When a tap adapter is released it should be pushed out, and the empty socket should then keep its locking balls out. One sprung part does both; please design it. Depths count from the socket's mouth.

The socket is 31 across down to 42, then a 27 pocket goes down to 60.5. Three 7 mm balls at depth 30 must rest on your part with centres 18.9 from the axis, pressed in by about 13 N each. Your front face rests at 28. An adapter pushes it to 35, and the stop should come at 36.

The spring, 23 inside and 26 outside, stands on the pocket's floor and pushes with 13 to 20 N. An 8 mm shoulder screw, also on that floor, has a head 13 across and 5.5 high, its underside at 48.5, which limits the outward travel. A tap's end, up to 16 across, may stand 7 out of the adapter. Coolant reaches it. 1,500 a year.

Balls at 18.9 with a 3.5 radius call for a rim 30.8 across, which also slides in the 31 socket. The head is 6 thick, from depth 28 to 34, so the balls at 30 lie fully on it. After 8 of travel it meets the socket's floor at 42.

Behind the head a 22 cup guides the spring from inside. The cup's 3 mm floor hangs under the screw's head and has an 8.5 hole for the shank. The whole part is 23.5 long, which leaves 1 above the pocket's floor at full stroke.

An 18 well, 20.5 deep, takes the screw's head and the tap's end. With an adapter in place there are 8 between its end and the screw's head, for the 7 needed.

Balls roll over the rim at every change, so it is 42CrMo4, turned from bar, drilled from its face and hardened. Chamfers of 0.5 on the head let the balls climb on.

CAD program (FreeCAD, mm):

```python
"""Ejector. Its front face, at rest 28 deep in the socket, is z = 0; +z points out of the socket's mouth."""

import FreeCAD as App
import Part
from FreeCAD import Vector

LEAD_IN = 0.5
ROOT_R = 0.5
WASHER_BORE = 8.5
EJECTOR_D = 30.8
EJECTOR_HEAD_L = 6
CUP_D = 22
CUP_FLOOR_T = 3
WELL_D, WELL_DEPTH = 18, 20.5  # room for an M20 tap's square and the screw's head
EJECTOR_L = WELL_DEPTH + CUP_FLOOR_T


def rims(part, *places):
    """The round edges at the given (diameter, z)."""
    return [e for e in part.Edges if isinstance(e.Curve, Part.Circle)
            and any(abs(2 * e.Curve.Radius - d) + (e.Curve.Center - Vector(0, 0, z)).Length < 0.01 for d, z in places)]


head = Part.makeCylinder(EJECTOR_D / 2, EJECTOR_HEAD_L, Vector(0, 0, -EJECTOR_HEAD_L))
cup = Part.makeCylinder(CUP_D / 2, EJECTOR_L, Vector(0, 0, -EJECTOR_L))
well = Part.makeCylinder(WELL_D / 2, WELL_DEPTH, Vector(0, 0, -WELL_DEPTH))
bore = Part.makeCylinder(WASHER_BORE / 2, EJECTOR_L, Vector(0, 0, -EJECTOR_L))

ejector = head.fuse(cup).removeSplitter()
ejector = ejector.cut(well).cut(bore)
ejector = ejector.makeChamfer(
    LEAD_IN, rims(ejector, (EJECTOR_D, 0), (EJECTOR_D, -EJECTOR_HEAD_L), (CUP_D, -EJECTOR_L)))
ejector = ejector.makeFillet(ROOT_R, rims(ejector, (CUP_D, -EJECTOR_HEAD_L)))

result = ejector
Part.show(result)
```
